Six a year of a wheel body that turns freely on a fixed 5 mm axle, driven by a belt from the wheel behind. The machine is a fighting robot of 1.36 kg.

Outward from the inner bearing's inner face, in mm:
- Two 625 bearings, 16 mm outside: 0 to 5 and 9.5 to 14.5. A loose spacer, 8 mm in diameter with a plain 5.1 mm bore, stands between them and must stay in line while the axle is out.
- Axle head: 9 mm in diameter, from 15 to 19, tightened with a hex key from outside.
- Chassis boss: ends at -3.
- Belt: HTD 3M, 4 mm wide, 0.5 to 4.5; 34 teeth, to match the rear wheel.
- Rubber tyre: 45 mm outside, from 6 to 26.5, moulded on; it must not creep.
- Load: 400 N upward at 16.25.
- Low mass.

The load stands outboard of both bearings, so the outer one takes 400 x 13.75 / 9.5 = 580 N and the inner one 180 N the other way. Each sits against a shoulder of a web that fills the 4.5 mm between them. A ring inside that web, with an 8.8 mm bore, holds the spacer when the axle is drawn. The ring turns while the spacer stands still, and its bore is left as sintered, so it can't fit closely: the spacer can drop 0.4 mm, or 0.55 mm where the ring's bore comes out 0.3 mm large. The axle has only 0.06 mm of play a side in the spacer, so its square shoulder catches on a plain bore, by 0.34 mm and at worst 0.49 mm. The spacer's designer is therefore asked for a 0.6 mm chamfer at both ends of the spacer's bore, which lets the shoulder lift it into line, whichever way round it stands.

The core is sintered PA12, with the 34-tooth pulley printed in. Sintering holds such bores only to about 0.3 mm either way, so both seats are bored afterwards to 15.92 mm, a press fit for a 16 mm bearing in nylon. The program draws them at that finished size; they must be printed at 15.4 mm, so that there is always something left to bore.

The 39.4 mm rim has ten slots that key the rubber. Between rim and bearing seat is a closed chamber with 1.8 mm walls, 1.2 mm under the slots, which saves mass; six 4 mm holes from the inner face let the powder out. Outside, the mouth flares to 27.5 mm, so the axle's head sits sheltered and a key still reaches it.

The part in FreeCAD (millimetres):

```python
"""Front core. Z runs outward along the axle from the machine's middle; the inner bearing's inner face is at z = 84.5."""

import FreeCAD as App
import Part
from FreeCAD import Vector
from math import pi

LEAD_IN = 0.3
BELT_PITCH = 3
PITCH_LINE = 0.38  # above the pulley's rim
TOOTH_SINK = 0.35
GROOVE_D, GROOVE_FLARE = 1.9, 0.27
CORE_D = 39.4
FRONT_TYRE_Y = (90.5, 111)
KEYS, KEY_W, KEY_DEPTH = 10, 2.5, 0.6  # slots that key the cast tread
WHEEL_TEETH = 34
WHEEL_PULLEY_R = WHEEL_TEETH * BELT_PITCH / (2 * pi) - PITCH_LINE
CORE_Y, WHEEL_FLANGE_T, WHEEL_FLANGE_D = 83.5, 1, 34.4
RIM_Y = 89.5
CORE_WALL = 1.8
FRONT_MOUTH = (27.5, 20.5, 5)  # diameter outside, diameter at its floor, depth
ESCAPE_D, ESCAPE_R = 4, 11.5  # powder escape holes
WHEEL_BEARING = (5, 8.5, 9.1, 16, 5)  # bore, inner ring, outer ring's bore, outside, width
WHEEL_SEAT_D = WHEEL_BEARING[3] - 0.08  # a 625 bearing pressed into nylon
SPACER_D = 8
SPACER_L = 4.5
SPACER_PLAY = 0.4
SPACER_GUIDE_L = 2.5
TUB_Y = 80


def polar(shape, count):
    """Copies of the shape, evenly spaced around Z."""
    return [shape.rotated(Vector(0, 0, 0), Vector(0, 0, 1), 360 * i / count) for i in range(count)]


def turned(*points):
    """The solid that the (radius, z) points sweep around Z."""
    corners = [Vector(r, 0, z) for r, z in points]
    profile = Part.Face(Part.makePolygon(corners + corners[:1]))
    return profile.revolve(Vector(0, 0, 0), Vector(0, 0, 1), 360)


WHEEL_BEARING_Y = [TUB_Y + SPACER_L, TUB_Y + 2 * SPACER_L + WHEEL_BEARING[4]]


def toothed(radius, teeth, start, z, height):
    """An HTD 3M pulley, with grooves that open outward."""
    x, r = radius - TOOTH_SINK, GROOVE_D / 2
    a, b = Vector(x, r, z), Vector(x, -r, z)
    c, d = Vector(x + 1, -r - GROOVE_FLARE, z), Vector(x + 1, r + GROOVE_FLARE, z)
    outline = Part.Wire([
        Part.Arc(a, Vector(x - r, 0, z), b).toShape(),
        Part.LineSegment(b, c).toShape(),
        Part.LineSegment(c, d).toShape(),
        Part.LineSegment(d, a).toShape(),
    ])
    groove = Part.Face(outline).extrude(Vector(0, 0, height))
    pulley = Part.makeCylinder(radius, height, Vector(0, 0, z)).cut(polar(groove, teeth))
    return pulley.rotated(Vector(0, 0, 0), Vector(0, 0, 1), start)


def core_blank(tyre_y):
    """Flange, toothed pulley and rim. The key slots stop short of the outer face."""
    flange = Part.makeCylinder(WHEEL_FLANGE_D / 2, WHEEL_FLANGE_T, Vector(0, 0, CORE_Y))
    pulley = toothed(WHEEL_PULLEY_R, WHEEL_TEETH, 90, CORE_Y + WHEEL_FLANGE_T, RIM_Y - CORE_Y - WHEEL_FLANGE_T)
    return flange.multiFuse([pulley, rim_blank(tyre_y)]).removeSplitter()


def rim_blank(tyre_y):
    rim = Part.makeCylinder(CORE_D / 2, tyre_y[1] - RIM_Y, Vector(0, 0, RIM_Y))
    key = Part.makeBox(2 * KEY_DEPTH, KEY_W, tyre_y[1] - tyre_y[0] - 2 * CORE_WALL,
                       Vector(CORE_D / 2 - KEY_DEPTH, -KEY_W / 2, tyre_y[0] + CORE_WALL))
    return rim.cut(polar(key, KEYS))


face, (mouth, floor, depth) = FRONT_TYRE_Y[1], FRONT_MOUTH
seat, width = WHEEL_SEAT_D / 2, WHEEL_BEARING[4]
web = (WHEEL_BEARING_Y[0] + width, WHEEL_BEARING_Y[1])
room = (seat + CORE_WALL, CORE_D / 2 - CORE_WALL)

# The ring that centres the spacer between the bearings
guide_r = SPACER_D / 2 + SPACER_PLAY
guide = (sum(web) / 2 - SPACER_GUIDE_L / 2, sum(web) / 2 + SPACER_GUIDE_L / 2)

bore = turned((0, CORE_Y), (seat + 0.5, CORE_Y), (seat, CORE_Y + 0.5), (seat, web[0]), (seat - 1.5, web[0]),
              (seat - 1.5, guide[0]), (guide_r, guide[0]), (guide_r, guide[1]), (seat - 1.5, guide[1]),
              (seat - 1.5, web[1]), (seat, web[1]), (seat, face - depth - LEAD_IN), (seat + LEAD_IN, face - depth),
              (floor / 2, face - depth), (mouth / 2, face), (0, face))

# Lightening chamber
chamber = turned((room[0], RIM_Y + CORE_WALL), (room[1], RIM_Y + CORE_WALL), (room[1], face - CORE_WALL),
                 (mouth / 2 + 1, face - CORE_WALL), (floor / 2 + 1, face - depth - CORE_WALL),
                 (room[0], face - depth - CORE_WALL))

escape = Part.makeCylinder(ESCAPE_D / 2, RIM_Y + CORE_WALL + 1 - CORE_Y, Vector(ESCAPE_R, 0, CORE_Y))

core = core_blank(FRONT_TYRE_Y).cut(bore).cut(chamber).cut(polar(escape, 6))

result = core
Part.show(result)
```
